Inside a globe valve, the stem's head must lift the disc by means of this part and still turn freely in it. Depths are from the disc's top face. The disc, of 304, has a boss 38 mm across with an M30 × 1.5 thread 19 mm deep, and a pocket below it to 24 mm. The stem's head, 27 mm across, rests on the pocket's floor with its upper side at 17 mm; above it the stem is 22 mm, and everything higher is thinner. End play should be 0.2 to 0.5 mm. If pressure comes from above, lifting takes 3.2 kN. At full lift there are 26 mm free above the face. It must never work loose in the flow, but must come off when a disc is renewed. Fluids reach 120 °C; the yearly need is 3,000.

End play is set by one length on this part. Its flange seats on the disc's face and its tip reaches 16.7 mm down, which leaves 0.3 mm over the stem's head without shims or adjustment.

The bore is 22.4 mm, 0.2 clear of the stem a side. The head bears on the ring between 22.4 and 27 mm, 178 mm², so 3.2 kN gives 18 MPa.

Above the face the nut is 38 mm across, level with the boss, and 10 high. The lowest 3 mm stay fully round, and the rest has two flats 30 apart for a spanner. Being 304 like the disc, the round edge can be held by two short weld tacks, which are ground off to renew the disc.

A 3 mm relief under the flange lets the thread run out, so the flange seats squarely. It is turned and threaded from bar, and the flats are milled.

The model, in FreeCAD:

```python
"""Disc nut. About the face that bears on the disc."""

import FreeCAD as App
import Part
from FreeCAD import Vector

DISC_BOSS_D = 38
DISC_TOP_Z = 32
POCKET_Z = 8
DISC_THREAD_D = 30
END_PLAY = 0.3
DISC_NUT_BORE, DISC_NUT_FLANGE, DISC_NUT_H, DISC_NUT_FLATS = 22.4, 3, 10, 30
RELIEF_W = 3
RELIEF_CUT = 2.3
HEAD_H = 7
DISC_NUT_TIP = POCKET_Z + HEAD_H + END_PLAY - DISC_TOP_Z


def turned(*outline):
    """The solid of revolution about Z of an outline of (diameter, z)."""
    points = [Vector(d / 2, 0, z) for d, z in outline]
    face = Part.Face(Part.makePolygon(points + points[:1]))
    return face.revolve(Vector(0, 0, 0), Vector(0, 0, 1), 360)


def flats(across, low, high):
    """What two spanner flats take off."""
    return [
        Part.makeBox(2 * across, across, high - low, Vector(-across, y, low))
        for y in (across / 2, -1.5 * across)
    ]


tip, relief = DISC_NUT_TIP, DISC_THREAD_D - RELIEF_CUT
nut = turned(
    (DISC_NUT_BORE, tip),
    (DISC_THREAD_D - 2, tip),
    (DISC_THREAD_D, tip + 1),
    (DISC_THREAD_D, -RELIEF_W),
    (relief, -RELIEF_W),
    (relief, 0),
    (DISC_BOSS_D, 0),
    (DISC_BOSS_D, DISC_NUT_H),
    (DISC_NUT_BORE, DISC_NUT_H),
).cut(flats(DISC_NUT_FLATS, DISC_NUT_FLANGE, DISC_NUT_H))

result = nut
Part.show(result)
```
